In a wafer etcher, a round liner hangs in the furnace mouth and catches molten KOH if the crucible leaks. This part hangs the liner. Heights are from the furnace's top face, positions from the liner's axis.
- Liner wall: tube 216 mm outside, ending 3.9 mm up; it must stand proud of this part, so that no spill runs in
- Furnace top: flat, mouth 240 mm across, M4 threads 130 mm left and right of the axis
- The right screw earths the liner through a toothed washer
- KOH creeping outward must not reach the porous fibre round the liner
- Above: crucible lip, 236 mm across, 5 mm up
- Beside: a boss 22.2 mm across, 155 mm from the axis
- A crucible key, 1.9 × 5.5 mm, will stand on top at 114.5 to 120 mm radius
- Load: 80 N from liner, crucible and charge
- Melt up to 700 °C; the liner runs hotter than the furnace top
- 12 a year

The part has to bridge from a 216 mm tube to a 240 mm mouth, so a flat ring does it. I laser-cut it from 1.9 mm stainless 310, which stands the heat and can be welded to the tube. The weld must run all round, or KOH on the ring would seep down between ring and tube to the fibre.

The bore is the tube's outside diameter. The tube passes through and stands 3.9 − 1.9 = 2 mm above the ring as a collar against spills. Outside, 280 mm gives a 20 mm wide seat on the furnace top and covers the fibre. It also stays 155 − 11.1 − 140 = 3.9 mm off the boss. The crucible lip clears the ring by 3.1 mm.

Both screw holes lie in the middle of the seat. The right one is 4.5 mm and holds the earthed side. The left one is 5.5 mm, because the hot ring grows more than the plate below. The toothed washer grips the ring on the right, so all the growth goes to the left. There a screw in the middle of its hole leaves (5.5 − 4) / 2 = 0.75 mm, enough for a difference of 0.75 / (260 × 17e-6) = 170 K.

The model, in FreeCAD:

```python
"""Liner flange."""

import FreeCAD as App
import Part
from FreeCAD import Vector

SHEET = 1.9
CLEAR = {3: 3.4, 4: 4.5, 5: 5.5, 6: 6.6, 8: 9}  # clearance holes
SIDES = (-1, 1)
LINER_D = 216
LINER_FLANGE = 280
LINER_SCREW_R = 130
LINER_HOLE = 5.5


def drill(shape, places, d, depth):
    return shape.cut([Part.makeCylinder(d / 2, depth, p) for p in places])


def ring(outside, bore, height):
    body = Part.makeCylinder(outside / 2, height)
    if bore:
        body = body.cut(Part.makeCylinder(bore / 2, height))
    return body


LINER_SCREWS = [Vector(s * LINER_SCREW_R, 0, 0) for s in SIDES]

flange = ring(LINER_FLANGE, LINER_D, SHEET)
for screw, d in zip(LINER_SCREWS, (LINER_HOLE, CLEAR[4])):
    flange = drill(flange, [screw], d, SHEET)

result = flange
Part.show(result)
```
